The cargo box of a drone has a floor of 2 mm aluminium sheet, too limp for its load, and five stiffeners across it are to carry the case. The case is 192 mm wide and 92 high, weighs up to 15 kg and slides in lengthwise over them. Inside, the box is 202 mm wide and 110 high, but flanges at its ends leave 197 mm. On each stiffener's line the floor has 4.1 mm holes 88 mm either side of the middle. In a hard landing, at 2 m/s, the cargo sees 32 g and each one takes 940 N, at worst in the middle. That makes 250 a year.

A closed section gives the most stiffness for its weight in a low space, and it can be bought by the length. I take 20 x 10 x 1.5 mm rectangular tube in 6061, laid flat. It uses 10 of the 18 mm that the case leaves free.

With the load in the middle of a 202 mm span the moment is 940 N x 0.202 m / 4 = 47.5 N m. On 236 mm³ that is 201 MPa, 73% of the yield at 276.

It is 196 mm long, so it passes between the end flanges. The two holes go through the lower wall only and take blind rivets from under the floor. The upper face stays whole, and the case slides over it without catching.

Sawing and drilling in a jig are all the work.

The model, in FreeCAD:

```python
"""Floor rib."""

import FreeCAD as App
import Part
from FreeCAD import Vector

RIVET_HOLE = 4.1
RIB_LEN = 196
RIB_W = 20
RIB_H = 10
RIB_WALL = 1.5
RIB_RIVET_X = 88

outer = Part.makeBox(RIB_LEN, RIB_W, RIB_H, Vector(-RIB_LEN / 2, -RIB_W / 2, -RIB_H / 2))
inner = Part.makeBox(
    RIB_LEN + 2,
    RIB_W - 2 * RIB_WALL,
    RIB_H - 2 * RIB_WALL,
    Vector(-RIB_LEN / 2 - 1, -RIB_W / 2 + RIB_WALL, -RIB_H / 2 + RIB_WALL),
)
rib = outer.cut(inner)
for x in (-RIB_RIVET_X, RIB_RIVET_X):
    rib = rib.cut(Part.makeCylinder(RIVET_HOLE / 2, RIB_H, Vector(x, 0, -RIB_H)))

result = rib
Part.show(result)
```
